Please design the cross plate that ties two steel uprights in a robot's spine and holds the things around it. The uprights are 20 mm round tubes, 128 mm between centres. Datum: the middle between them, at the liner's screw; y is up.

Neighbours:
- rear liner: one M4 screw from behind at (0, 0);
- front cover: two blocks, 16 wide and 24 high, centred at (±24, 0), each held by a 3.5 mm tapping screw from behind. Their position varies a little;
- camera mount: two such screws at (±24, 26). It hooks back over the plate from y 51 upward.

When someone pushes the screen sideways, each upright puts about 7 N m into the plate, in its plane. One per robot, 100 a year, indoors.

This is a flat plate welded in between two tubes, so I laser-cut it from the same mild steel as they are and coat it with the finished frame.

The width is 108 mm, from tube to tube. It runs from 20 mm below the datum to 50 mm above: low enough to back the cover's blocks fully, and 1 mm short of the camera mount's hook. In its plane this 70 mm depth is far stronger than needed: 7 N m on 4 × 70² / 6 = 3,267 mm³ is about 2 MPa.

The thread sets the thickness instead. At 4 mm, an M4 screw gets nearly six turns, so the liner needs no nut behind a closed cover. The four holes for the 3.5 mm screws are 4.5 mm, which lets the cover and the camera mount settle before they are tightened.

CAD program (OpenSCAD, mm):

```openscad
// Camera bridge.

$fn = 96;

CLEAR = 4.5;  // clearance hole for a 3.5 screw
TUBE_D = 20;
TUBE_Y = 64;
BRIDGE_T = 4;
BRIDGE_HALF = TUBE_Y - TUBE_D / 2;
BRIDGE_Z = [540, 790];
SPINE_BLOCK_Y = 24;
MOUNT_Z = [806, 841, 872];
BRIDGE_TAP_D = 4;
BRIDGE_TAPS = [[0, 0]];

// Round holes of one diameter at the given places.
module holes(d, places) {
    for (p = places)
        translate(p) circle(d = d);
}

// A plate welded in between the spine's tubes; the children are its holes.
module cross_plate(low, high) {
    linear_extrude(BRIDGE_T)
        difference() {
            translate([-BRIDGE_HALF, low])
                square([2 * BRIDGE_HALF, high - low]);
            children();
        }
}

SPINE_BLOCK_HOLES = [for (side = [-1, 1]) [side * SPINE_BLOCK_Y, 0]];
MOUNT_HOLES = [for (side = [-1, 1]) [side * SPINE_BLOCK_Y, MOUNT_Z[0] + 10 - BRIDGE_Z[1]]];

cross_plate(-20, MOUNT_Z[1] - 1 - BRIDGE_Z[1]) {
    holes(BRIDGE_TAP_D, BRIDGE_TAPS);
    holes(CLEAR, concat(SPINE_BLOCK_HOLES, MOUNT_HOLES));
}
```
